The fixed end of a ball screw turns in this housing, which takes all the thrust. A router has four, mounted in two ways.

- Bearings: a matched pair, 28 mm outside, 16 mm wide together, clamped by a cover.
- Cover: 34 mm square, spigot 27.9 x 3 mm, M3 screws on a 26 mm square. It must bear on the bearings before it meets the housing, even if the pair is 0.5 mm narrow.
- Behind the bearings: a shaft seal 24 x 4 mm, on a spacer of 16 mm diameter.
- Three housings stand with their rear face on a plate: M5 screws 23 mm to each side of the shaft, level with it and 18 mm below.
- One stands on its foot, 25 mm below the shaft: M6 screws 46 mm apart across, in rows 6 and 19 mm behind the cover's side.
- Thrust: 2,370 N at most, both ways. Dusty workshop. 480 a year.

Bearing seat and mounting faces must be square to each other, so the housing is milled and bored from S235 and blackened. One part serves both mountings by having both sets of holes. They cross inside the flanks, which does no harm because only one set is ever used.

The bore is stepped from one side: 28 mm H7 to a depth of 18.2 mm, 24 mm for the seal to 22.7 mm, then 17 mm through. With the 3 mm spigot and the 16 mm pair, that depth leaves the cover 0.8 mm off the housing, so a pair 0.5 mm narrow is still clamped.

Thrust toward the rear rests on the ring between 24 and 28 mm: 2370/163 mm² = 15 MPa. Toward the front it goes into four M3 screws, about 590 N each.

The body is 60 x 43 x 25 mm. Its upper part narrows to 35 mm, which still holds the cover's threads.

The model, in build123d:

```python
"""Support housing. The cover's side is z = 0; the foot faces -y."""

from build123d import *

HIGH = (Align.CENTER, Align.CENTER, Align.MAX)
X, Y, Z = Vector(1, 0, 0), Vector(0, 1, 0), Vector(0, 0, 1)
SIDES = (-1, 1)


def grid(x, y, along_x, along_y):
    """The four corners of a hole pattern about x, y."""
    return [(x + i * along_x / 2, y + k * along_y / 2) for i in SIDES for k in SIDES]


SHAFT_H = 25
BEARING_D = 28
BEARING_W = 8
SEAL_D = 24
SENSOR_D = 12
SENSOR_PITCH = 1
SUPPORT_W, SUPPORT_L, SUPPORT_H, SUPPORT_SHOULDER, SUPPORT_BOSS = 60, 25, 43, 32.5, 35
SUPPORT_ACROSS, SUPPORT_ALONG, SUPPORT_ROWS = 46, 13, 18
SUPPORT_BOLTS = grid(0, -SUPPORT_ROWS / 2, SUPPORT_ACROSS, SUPPORT_ROWS)
SUPPORT_FEET = grid(0, SUPPORT_L / 2, SUPPORT_ACROSS, SUPPORT_ALONG)
SPIGOT_L = 3
COVER_TAP = 8
COVER_BOLTS = grid(0, 0, 26, 26)
SHAFT_HOLE = 17
SEAL_SEAT = 4.5
COVER_GAP = 0.8  # the cover bears on the outer rings, even of a pair that is 0.5 under its width
BEARING_SEAT = SPIGOT_L + 2 * BEARING_W - COVER_GAP
LEAD_IN = 0.5
PITCH = {3: 0.5, 4: 0.7, 5: 0.8, 6: 1, 8: 1.25, SENSOR_D: SENSOR_PITCH}
TAP_DRILL = {3: 2.5, 4: 3.3, 5: 4.2, 6: 5, 8: 6.8, SENSOR_D: SENSOR_D - SENSOR_PITCH}


def at(origin, z=Z, x=None):
    """A place: its origin, where its z axis points and, if that matters, its x axis."""
    z = Vector(z)
    return Location(Plane(Vector(origin), x_dir=x or (Y if abs(z.X) > 0.9 else X), z_dir=z))


def drilled_depth(size, depth):
    """How deep the tap drill goes for a blind thread."""
    return depth + 3 * PITCH[size]


def blind_threads(places, size, depth):
    """Tapped blind holes, each down the z axis of its place."""
    with Locations(*places):
        Cylinder(size / 2, depth, align=HIGH, mode=Mode.SUBTRACT)
        Cylinder(TAP_DRILL[size] / 2, drilled_depth(size, depth), align=HIGH, mode=Mode.SUBTRACT)


def lead_in(place, bore):
    """The chamfer at the mouth of a bore that runs down the z axis of its place."""
    with Locations(place):
        Cone(bore / 2, bore / 2 + LEAD_IN, LEAD_IN, align=HIGH, mode=Mode.SUBTRACT)


with BuildPart() as piece:
    with BuildSketch() as section:
        with Locations((0, -SHAFT_H)):
            Rectangle(SUPPORT_W, SUPPORT_SHOULDER, align=(Align.CENTER, Align.MIN))
            Rectangle(SUPPORT_BOSS, SUPPORT_H, align=(Align.CENTER, Align.MIN))
        fillet(section.vertices().group_by(Axis.Y)[0], 1)
    extrude(amount=-SUPPORT_L)
    Hole(SHAFT_HOLE / 2)
    Hole(SEAL_D / 2, BEARING_SEAT + SEAL_SEAT)
    Hole(BEARING_D / 2, BEARING_SEAT)  # H7 for the bearing pair
    lead_in(Pos(), BEARING_D)
    with Locations(*SUPPORT_BOLTS):
        Hole(2.75)
    with Locations(*[at((x, 0, -z), Y) for x, z in SUPPORT_FEET]):
        Hole(3.3)
    blind_threads([Pos(x, y) for x, y in COVER_BOLTS], 3, COVER_TAP)

result = piece.part
```
